This plate is the chassis floor of a 16 kg indoor robot; a plastic tub lies flat under it. Millimetres (x, y) from the axle's midpoint, x toward the tail.

Screwed from below, heads flush: wheel brackets M5 (±26/±66, ±154) with 4 mm dowels (±46, ±154); lifting posts M6 (−46/214, ±70); castor cup M4 on a 104 circle at 45° about (200, 0), 90 clear inside; pen lift M4 (−118/−94, −108), dowel (−106, −108).

Threads M4: tub (−108, ±80), (−60, ±132), (100, ±134), (240, ±110); battery door (52/132, ±104); equipment (56/188, ±121), (−68, −24/46/116), (108/208, ±156). Threads M3: (±23, 0), (224, 141), (244, 159).

Keep clear: battery 100 × 194 about (92, 0); 156 mm tyres, |y| 164–188, axle 39 above the underside; pen, x −122 to −106, y −186 to −168. Tub walls: x −131/258, |y| 184, 5 mm inner radius. Lifted through the posts, 320 N. 120 yearly.

Nearly every hole is given, so what is left is thickness, outline and process. I take 6 mm 6061-T6. Lifted, it sees at most 320 × 260 / 4 / (108 × 6² / 6) = 32 MPa beside the battery, at the wheel brackets' countersinks, and its M4 threads need no inserts.

The outline is 379 × 358 mm, which ends where the tub's inner radius begins, so the plate lies flat. Notches 172 mm wide reach in to |y| = 162, 2 mm past the tyres' inner faces. The pen's corner is cut away to x = −104, y = −166, which leaves about 2 mm around it.

Outline and large openings are laser cut. The small holes are drilled in a jig, because the wheel brackets take their alignment from the dowels; those holes are drilled 3.8 mm, reamed to 3.97 mm for a press fit, and plugged during anodising. Two windows of 56 × 96 mm on the axle line save about 170 g. The laser-cut edges are broken 0.3 mm on both faces before anodising: left sharp, they would cut hands and cables, and the coating would be weak along them. The model notes this break but leaves it out of the solid. Black anodising finishes it.

The model, in build123d:

```python
"""Base plate."""

import math
from build123d import *

ARCH_R = 86
SLOT_W = 20
PAN_SCREWS = [(x, s * y) for x, y in ((-108, 80), (-60, 132), (100, 134), (240, 110)) for s in (-1, 1)]
PLATE_T = 6
BASE_NOSE_X, BASE_TAIL_X, BASE_HALF_W, BASE_LEDGE = -126, 253, 179, 3
BASE_WINDOWS = [(0, s * 82, 56, 96) for s in (-1, 1)]
BASE_EDGE_BREAK = 0.3  # on both faces, along every laser-cut edge, before anodising; left out of the solid
POSTS = [(x, s * 70) for x in (-46, 214) for s in (-1, 1)]
FLANGE_Y = 149
CHEEK_T = 10
CHEEK_SCREWS_X = (-66, -26, 26, 66)
CHEEK_DOWELS_X = (-46, 46)
WELL_Y = FLANGE_Y + CHEEK_T
CASTOR_X = 200
RISER_BORE = 90
RISER_PCD = 104
PEN_X = -114
LIFT_Y = -150
JAW_END = -16
RAIL_Y = 37
UPRIGHT_T = 10
UPRIGHT_SCREWS_X = (-4, 20)
UPRIGHT_DOWEL_X = 8
UPRIGHT_Y = RAIL_Y + UPRIGHT_T / 2
TANK_X = -104
TANK_SIZE = (44, 80, 135)
INK_WALL_X = TANK_X + TANK_SIZE[0] / 2
INK_FOOT_SCREWS = [(14, y) for y in (-24, 46, 116)]
BATTERY_X = 92
BAY_SIZE = (100, 194)
DOOR_R = 6
DOOR_HOLES = (80, 208)
BRIDGE_X = 122
BRIDGE_SCREWS = [(s * 66, t * 121) for s in (-1, 1) for t in (-1, 1)]
DRIVER_X = 158
DRIVER_Y = 156
DRIVER_HOLES = 100
IMU_HOLES = 46
RESISTOR_AT = (234, 150)
RESISTOR_HOLES = [(s * 10, s * 9) for s in (-1, 1)]
CLEAR = {2.5: 2.9, 3: 3.4, 4: 4.5, 5: 5.5, 6: 6.6}
DOWN = (Align.CENTER, Align.CENTER, Align.MAX)
SIDES = (-1, 1)  # near, far


def circle_of(pcd, count, start=0):
    return [(pcd / 2 * math.cos(a := math.radians(start + 360 * k / count)), pcd / 2 * math.sin(a)) for k in range(count)]


def grid_of(across, along):
    return [(s * across / 2, t * along / 2) for s in SIDES for t in SIDES]


def moved(points, x=0, y=0):
    return [(u + x, v + y) for u, v in points]


def facing(origin, way):
    return Plane(origin, z_dir=way).location


CHEEK_SCREWS = [(x, s * (FLANGE_Y + CHEEK_T / 2)) for s in SIDES for x in CHEEK_SCREWS_X]
CHEEK_DOWELS = [(x, s * (FLANGE_Y + CHEEK_T / 2)) for s in SIDES for x in CHEEK_DOWELS_X]
RISER_SCREWS = moved(circle_of(RISER_PCD, 4, 45), CASTOR_X)
UPRIGHT_SCREWS = [(PEN_X + x, LIFT_Y + UPRIGHT_Y) for x in UPRIGHT_SCREWS_X]
UPRIGHT_DOWEL = (PEN_X + UPRIGHT_DOWEL_X, LIFT_Y + UPRIGHT_Y)
DRIVER_SCREWS = [(DRIVER_X + t * DRIVER_HOLES / 2, s * DRIVER_Y) for s in SIDES for t in SIDES]
IMU_SCREWS = [(s * IMU_HOLES / 2, 0) for s in SIDES]
RESISTOR_SCREWS = moved(RESISTOR_HOLES, *RESISTOR_AT)
DOOR_SCREWS = moved(grid_of(*DOOR_HOLES), BATTERY_X)
FOOT_SCREWS = moved(BRIDGE_SCREWS, BRIDGE_X) + moved(INK_FOOT_SCREWS, INK_WALL_X) + DRIVER_SCREWS
BASE_TAPPED = {4: PAN_SCREWS + FOOT_SCREWS + DOOR_SCREWS, 3: IMU_SCREWS + RESISTOR_SCREWS}
BASE_SUNK = {6: POSTS, 5: CHEEK_SCREWS, 4: RISER_SCREWS + UPRIGHT_SCREWS}
BASE_DOWELS = CHEEK_DOWELS + [UPRIGHT_DOWEL]
DOWEL_D = 4
DOWEL_PRESS = 0.03


def bore(d, depth):
    Cylinder(d / 2, depth, align=DOWN, mode=Mode.SUBTRACT)


def sunk(size, depth):
    """A hole for an ISO 10642 head."""
    bore(CLEAR[size], depth)
    Cone(size / 2, 1.12 * size, 0.62 * size, align=DOWN, mode=Mode.SUBTRACT)


with BuildPart() as plate:
    with BuildSketch() as outline:
        with Locations(((BASE_NOSE_X + BASE_TAIL_X) / 2, 0)):
            Rectangle(BASE_TAIL_X - BASE_NOSE_X, 2 * BASE_HALF_W)
        with Locations(*[(0, s * BASE_HALF_W) for s in SIDES]):
            Rectangle(2 * ARCH_R, 2 * (BASE_HALF_W - WELL_Y - BASE_LEDGE), mode=Mode.SUBTRACT)
        with Locations((PEN_X + SLOT_W / 2, LIFT_Y + JAW_END)):
            Rectangle(2 * SLOT_W, 2 * SLOT_W, align=Align.MAX, mode=Mode.SUBTRACT)
        fillet(outline.vertices(), 3)
        for x, y, length, width in BASE_WINDOWS:
            with Locations((x, y)):
                RectangleRounded(length, width, 10, mode=Mode.SUBTRACT)
        with Locations((BATTERY_X, 0)):
            RectangleRounded(*BAY_SIZE, DOOR_R, mode=Mode.SUBTRACT)
        with Locations((CASTOR_X, 0)):
            Circle(RISER_BORE / 2, mode=Mode.SUBTRACT)
    extrude(amount=PLATE_T)
    for size, points in BASE_TAPPED.items():
        with Locations(*points):
            Hole(size / 2)
    for size, points in BASE_SUNK.items():
        with Locations(*[facing((x, y, 0), (0, 0, -1)) for x, y in points]):
            sunk(size, PLATE_T)
    with Locations(*BASE_DOWELS):
        Hole((DOWEL_D - DOWEL_PRESS) / 2)

result = plate.part
```
